Design the chassis side of a small indoor forklift. One piece must serve left and right; 600 a year. Datum: the floor under the front axle, y forward, z up, mm.

- Axle: z 140, spigot 45, four M10 bolts on an 85 circle, 27° above and below horizontal. Its seat here takes up to 60 kN; a 25 mm block behind shares the spigot.
- Brake pipe, bleed screw and cable cross at y −30 to 18, z 200 to 215.
- Fender: outer radius 174 about the axle, from its top rearward.
- Dash top: from −420/940 to −285/984. Panel screws M5 at −393/867 and −383/763.
- Floor: z 458 at y −374, falling 5° rearward; the driver steps over it.
- Deck: z 800, y −1378 to −1480.
- Tail weights: the upper one fills the full width behind y −1480, above z 448. The lower sits inside, its corner at −1530/110 and −1558/285 to 444.
- Belly: z 110.

Everything that meets this side lies in one plane, so it is a flat plate with no handed features, laser-cut from 10 mm S235 and welded to its neighbours. The axle seat sets the thickness: 60 kN on 45 x 10 mm is 133 MPa, while 6 mm would reach 222 MPa, close to yield. The seat is bored after welding, so that it lines up with the block behind.

The outline follows the neighbours. It rises to the dash, drops to the floor line for the driver's step, and climbs again to the deck. A 150 mm radius eases the inside corner at the foot of that climb, where a sharp one would concentrate stress. At the tail it steps back below z 444 to cover the lower weight and leaves the upper one free. The front edge passes just above the fender, so the fender has metal to be welded to.

One 66 x 22 mm window clears all three brake connections and leaves room for a bleeding spanner.

CAD program (CadQuery, mm):

```python
"""Side plate."""

from math import cos, radians, sin, tan
import cadquery as cq

CLEAR = {3: 3.4, 5: 5.5, 6: 6.6, 8: 9, 10: 11, 12: 13.5, 16: 17.5}
PLATE = 10
BELLY_Z = 110
DECK_Z = 800
SEAM_Z = 444
CREASE_Z = 285
TAIL_Y = -1480
TOWER_Y = -1378
WALL_Y = -285
DASH_CORNER = (0, -420, 940)
DASH_SLOPE = 18
KNEE_LEAN = 5.5
SILL_SLOPE = 5
DASH_LONG = (WALL_Y - DASH_CORNER[1]) / cos(radians(DASH_SLOPE))
CHEEK_HIGH = 484
DASH = cq.Location(DASH_CORNER, (DASH_SLOPE, 0, 0))  # z = 0 is the dash's top
KNEE = cq.Location(DASH_CORNER, (KNEE_LEAN, 0, 0))  # y = 0 is the face toward the driver
KNEE_SCREW_Y = 20
KNEE_SCREW_Z = (-75, -180)
LOWER_ROWS = [(BELLY_Z, -1530, -1640), (CREASE_Z, -1558, -1682), (SEAM_Z, -1558, -1682)]
TYRE_D = 280
AXLE_Z = TYRE_D / 2
AXLE_D = 45
AXLE_BOLT_R = 42.5
AXLE_BOLTS = [(AXLE_BOLT_R * cos(radians(a)), AXLE_BOLT_R * sin(radians(a))) for a in (-27, 153, 27, 207)]
NOSE_Z = 100
BRAKE_PORT_R = 68


def yz(frame, y, z):
    """A point of a slanted frame, as seen from the side."""
    return (frame * cq.Location((0, y, z))).toTuple()[0][1:]


def outline(*corners):
    """A plate with a polygon's outline; a corner's third number is its radius."""
    body = cq.Workplane("YZ").polyline([c[:2] for c in corners]).close().extrude(PLATE / 2, both=True)
    for y, z, r in (c for c in corners if len(c) == 3):
        body = body.edges("|X").edges(cq.selectors.NearestToPointSelector((0, y, z))).fillet(r)
    return body


def circles(points, d):
    return cq.Workplane("YZ").pushPoints(points).circle(d / 2).extrude(PLATE, both=True)


sill_y, sill_z = yz(KNEE, 0, -CHEEK_HIGH)
tower_foot = sill_z + (TOWER_Y - sill_y) * tan(radians(SILL_SLOPE))
plate = outline(
    *[(y, z) for z, y, _ in LOWER_ROWS], (TAIL_Y, SEAM_Z), (TAIL_Y, DECK_Z), (TOWER_Y, DECK_Z, 6), (TOWER_Y, tower_foot, 150),
    (sill_y, sill_z, 10), (*yz(DASH, 0, 0), 14), (*yz(DASH, DASH_LONG, 0), 14), (-190, 475, 10), (0, 318, 10),
    (65, 200, 40), (65, NOSE_Z, 40), (-70, NOSE_Z, 30), (-110, BELLY_Z, 30),
)
brake_port = (  # for the brake's pipe, bleed screw and cable
    cq.Workplane("XY")
    .box(2 * PLATE, 66, 22)
    .edges("|X")
    .fillet(5)
    .translate((0, 0, AXLE_Z + BRAKE_PORT_R + 2))
)
plate = (
    plate.cut(circles([(0, AXLE_Z)], AXLE_D))
    .cut(circles([(y, AXLE_Z + z) for y, z in AXLE_BOLTS], CLEAR[10]))
    .cut(brake_port)
    .cut(circles([yz(KNEE, KNEE_SCREW_Y, z) for z in KNEE_SCREW_Z], CLEAR[5]))
)

result = plate
```
